The driver carries thrust from a screw inside a profile to a slide outside. Datum: the driver's middle and the profile's centre line (x along, y rear, z up).

- Profile: 25 mm bore at y −3.5, opening through a 5.4 mm slot; front face at y −22.5.
- A ball nut and a tail piston, each with an M18 × 1 spigot (8 and 10 long), meet the driver at x −24 and +24. A 12 mm screw passes through.
- Coupling block: on a face at z 9, from y −40.5 to −28.5; two 5 mm dowels at x ±15, y −34.5, placed within 0.012, and one M5 screw between them.
- Cover strip, 10 × 0.15, passes at y −25.4.
- Strip guides, 13.7 wide, enter from behind beyond x ±28.5, with 3.1 mm pegs at x ±49.
- Two 4 × 10 magnets face the rear.
- Thrust 250 N; 1.3 kN in a crash.
- 1,500 a year.

Core, neck and outer body form one constant section, so the driver is extruded in 6063-T6. Core and neck are then milled back to the middle 48 mm.

The core is 23.5 mm across, clear of the bore, with an M18 × 1 thread at each end. The neck is 4.6 mm thick and has 0.4 mm on each side in the slot.

The body is 105 × 18 mm, with a tunnel 11 × 3 for the strip. Behind the tunnel only 2 mm of floor joins neck and body. In a crash, 1.3 kN at 19.5 mm bends it to about 78 MPa, against a yield near 170.

Toward both ends the tunnel is opened 14 mm wide from behind for the guides, with reamed 3 mm peg holes. A pocket in the core's rear holds the magnets. The dowel holes are reamed 8 deep in one set-up. The front has a shallow groove and two M4 holes.

The part in build123d (millimetres):

```python
"""Driver. Its core is the nut carrier: the ball nut screws into one end, the tail piston into the other."""

import math
from build123d import *

PITCH = {3: 0.5, 4: 0.7, 5: 0.8}
FINE_PITCH = 1
AXIS_Y = -3.5  # the screw lies toward the slot
DIE_R = 0.4
PASSAGE_D = 13.5  # round the ball screw
PISTON_D, PISTON_M = 23.5, 18
CORE_L = 48
CORE_THREAD_L, CORE_DRILL_L = 11.5, 13
POCKET_L, POCKET_W, POCKET_DEPTH, POCKET_R = 12, 8.4, 4.2, 1.6  # for the magnets
POCKET_Y = AXIS_Y + PISTON_D / 2 - POCKET_DEPTH
DRIVER_L, DRIVER_H = 105, 18
FRONT_Y = -40.5
DRIVER_BACK_Y = -23
NECK_T = 4.6
TUNNEL_W, TUNNEL_FLOOR_Y, TUNNEL_ROOF_Y = 11, -25, -28  # the cover strip passes here
OPENING_W, OPENING_R = 14, 4.2  # for the strip guides
STEP_X, STEP_Y = 40, -29.5  # the roof steps back, so that a guide's ramp begins behind it
PEG_D = 3
PEG_X = 49
PEG_SEAT_L = 5
FACE_GROOVE_W, FACE_GROOVE_DEPTH, DRIVER_CHAMFER = 9, 0.6, 0.5
FACE_HOLE_X, FACE_THREAD_L, FACE_SINK_D = 25.5, 6.5, 4.6
TUNNEL_Y = (TUNNEL_FLOOR_Y + TUNNEL_ROOF_Y) / 2
BLOCK_T = 12
BLOCK_Y = FRONT_Y + BLOCK_T / 2
DOWEL_D = 5
DOWEL_X = 15
DOWEL_SEAT_L = 8
DOWEL_GRIP = 0.02
DOWN = (Align.CENTER, Align.CENTER, Align.MAX)


def revolved(*points):
    """A solid about z from its half section (radius, z)."""
    with BuildPart() as solid:
        with BuildSketch(Plane.XZ):
            Polygon(*points, align=None)
        revolve(axis=Axis.Z)
    return solid.part


def point_length(d):
    return d / 2 / math.tan(math.radians(59))


def reamed(d, depth):
    """A blind reamed hole from z = 0 down, with its lead-in and the drilled hole's end."""
    pilot = round(d - 0.2, 1)
    return revolved((0, 0), (d / 2 + 0.3, 0), (d / 2, -0.3), (d / 2, -depth), (pilot / 2, -depth), (pilot / 2, -depth - 0.5), (0, -depth - 0.5 - point_length(pilot)))


def core_depth(m, thread_l):
    return thread_l + 2.5 * PITCH[m]


def tapped(m, thread_l):
    """A blind tapped hole from z = 0 down."""
    core, depth = m - PITCH[m], core_depth(m, thread_l)
    return revolved((0, 0), (m / 2, 0), (m / 2, -thread_l), (core / 2, -thread_l), (core / 2, -depth), (0, -depth - point_length(core)))


def end_face(x, way, y=0, z=0):
    """A plane across the axis whose normal points along way * x."""
    return Plane((x, y, z), x_dir=(0, 1, 0), z_dir=(way, 0, 0))


def front_face(y, x=0, z=0):
    return Plane((x, y, z), x_dir=(1, 0, 0), z_dir=(0, -1, 0))


def mirrored(points):
    """A whole outline from the half that lies above the first axis."""
    return [*points, *((u, -v) for u, v in reversed(points))]


def driver_body_section():
    top, groove = DRIVER_H / 2, FACE_GROOVE_W / 2
    with BuildSketch() as section:
        Polygon(*mirrored([(DRIVER_BACK_Y, top), (FRONT_Y + DRIVER_CHAMFER, top), (FRONT_Y, top - DRIVER_CHAMFER),
                           (FRONT_Y, groove), (FRONT_Y + FACE_GROOVE_DEPTH, groove - FACE_GROOVE_DEPTH / 2)]), align=None)
        with Locations((TUNNEL_Y, 0)):
            Rectangle(TUNNEL_FLOOR_Y - TUNNEL_ROOF_Y, TUNNEL_W, mode=Mode.SUBTRACT)
    return section.sketch


def driver_section():
    with BuildSketch() as section:
        add(driver_body_section())
        with Locations((AXIS_Y, 0)):
            Rectangle(AXIS_Y - DRIVER_BACK_Y, NECK_T, align=(Align.MAX, Align.CENTER))
            Circle(PISTON_D / 2)
            Circle(PASSAGE_D / 2, mode=Mode.SUBTRACT)
        fillet([v for v in section.vertices() if abs(abs(v.Y) - NECK_T / 2) < 0.01], DIE_R)
    return section.sketch


top, core_r = DRIVER_H / 2, (PISTON_M - FINE_PITCH) / 2
with BuildPart() as driver:
    with BuildSketch(Plane.YZ):
        add(driver_body_section())
    extrude(amount=DRIVER_L / 2, both=True)
    with BuildSketch(Plane.YZ):  # neck and core are left in the middle only
        add(driver_section())
    extrude(amount=CORE_L / 2, both=True)
    for start, roof in ((CORE_L / 2, TUNNEL_ROOF_Y), (STEP_X, STEP_Y)):  # the tunnel is opened from behind for the strip guides
        with BuildSketch(front_face(DRIVER_BACK_Y)):
            with Locations((-start - DRIVER_L / 2, 0), (start + DRIVER_L / 2, 0)):
                RectangleRounded(DRIVER_L, OPENING_W, OPENING_R)
        extrude(amount=DRIVER_BACK_Y - roof, mode=Mode.SUBTRACT)
    with Locations(*[Plane((x, STEP_Y, 0), z_dir=(0, 1, 0)) for x in (-PEG_X, PEG_X)]):
        add(reamed(PEG_D, PEG_SEAT_L), mode=Mode.SUBTRACT)
    with Locations(*[end_face(way * CORE_L / 2, way, AXIS_Y) for way in (-1, 1)]):  # threads for ball nut and tail piston
        add(revolved((0, 0), (PISTON_M / 2, 0), (PISTON_M / 2, -CORE_THREAD_L), (core_r, -CORE_THREAD_L), (core_r, -CORE_DRILL_L), (0, -CORE_DRILL_L)), mode=Mode.SUBTRACT)
    with BuildSketch(front_face(POCKET_Y)):  # pocket for the magnets
        RectangleRounded(POCKET_L, POCKET_W, POCKET_R)
    extrude(amount=-POCKET_DEPTH, mode=Mode.SUBTRACT)
    with Locations((0, BLOCK_Y, top)):
        Hole(5 / 2)
        with Locations((-DOWEL_X, 0), (DOWEL_X, 0)):
            add(reamed(DOWEL_D - DOWEL_GRIP, DOWEL_SEAT_L), mode=Mode.SUBTRACT)
    with Locations(*[front_face(FRONT_Y + FACE_GROOVE_DEPTH, x) for x in (-FACE_HOLE_X, FACE_HOLE_X)]):
        add(tapped(4, FACE_THREAD_L), mode=Mode.SUBTRACT)
        Cone(0, FACE_SINK_D / 2, FACE_SINK_D / 2, align=DOWN, mode=Mode.SUBTRACT)

result = driver.part
```
